Background: a gripper's fingertip pivots between the two cheeks of a link's fork, and this shaft is the hinge pin. Positions are measured from its middle.

- Fingertip: 12 mm wide with a 2.02 mm bore, chamfered 0.3 mm at both ends; the shaft turns with it, held by an M1.6 set screw 3.5 mm to one side of the middle
- Ball bearings: 2 mm bore, 2.3 mm wide, outer faces at ±8.75 mm, flush with the link
- The shaft must push out through both bearings by hand tool, even after the set screw has marked it
- It should go in either way round
- Radial load at the middle: 34 N normally, 172 N in a jam
- 2,000 a year, indoor use

Removal decides the shape: nothing may stand above the bearing's bore. So the shaft is plain, turned from 17-4 PH stainless, aged to H900 and then ground to 1.995 mm, and 17.5 mm long to end flush with the link.

A set screw raises a burr. Two grooves, 2 mm wide and 0.25 mm deep, keep that burr below the surface. They sit at ±3.5 mm, so either end can go in first.

Bending is worst in the grooves, where 1.495 mm is left. The bore may carry the shaft only at its ends, 1.9 mm from the bearings' middles. Normal grip then gives 17 N × 1.9 mm / 0.33 mm³ = 98 MPa. A jam gives up to 500 MPa, and 303 stainless, which yields at about 240 MPa, would miss the jam load by a factor of two. A lower limit on the drive's thrust cannot mend that: the 172 N already comes from a drive that stops at 100 N, 303 would need it to stop at 100 N × 240 / 500 = 48 N, and a normal grip takes up to 81 N. So the steel is 17-4 PH, aged to H900, which yields at about 1,170 MPa, 2.3 times the stress in a jam. Chamfers of 0.3 mm at both ends lead the shaft through the bearings.

The part in CadQuery (millimetres):

```python
"""Tip shaft, of 17-4 PH stainless aged to H900. With its set screw loose, it pushes out through two 682ZZ bearings."""

import cadquery as cq

LEAD_IN = 0.3
LINK_WIDTH = 17.5
TIP_SET_Z = 3.5
SET_GROOVE = (2, 0.25)  # sinks the set screw, and keeps its burr off the bore
TIP_BEARING = (2, 5, 2.3)
TIP_JOURNAL = TIP_BEARING[0] - 0.005


def set_grooves(body_d, at):
    """One each side of the middle, so that the shaft goes in either way round."""
    width, depth = SET_GROOVE
    return (
        cq.Workplane("XZ")
        .pushPoints([(body_d / 2, -at), (body_d / 2, at)])
        .rect(2 * depth, width)
        .revolve(360, (0, 0, 0), (0, 1, 0))
    )


shaft = (
    cq.Workplane("XY")
    .cylinder(LINK_WIDTH, TIP_JOURNAL / 2)
    .faces("<Z or >Z")
    .edges()
    .chamfer(LEAD_IN)
    .cut(set_grooves(TIP_JOURNAL, TIP_SET_Z))
)

result = shaft
```
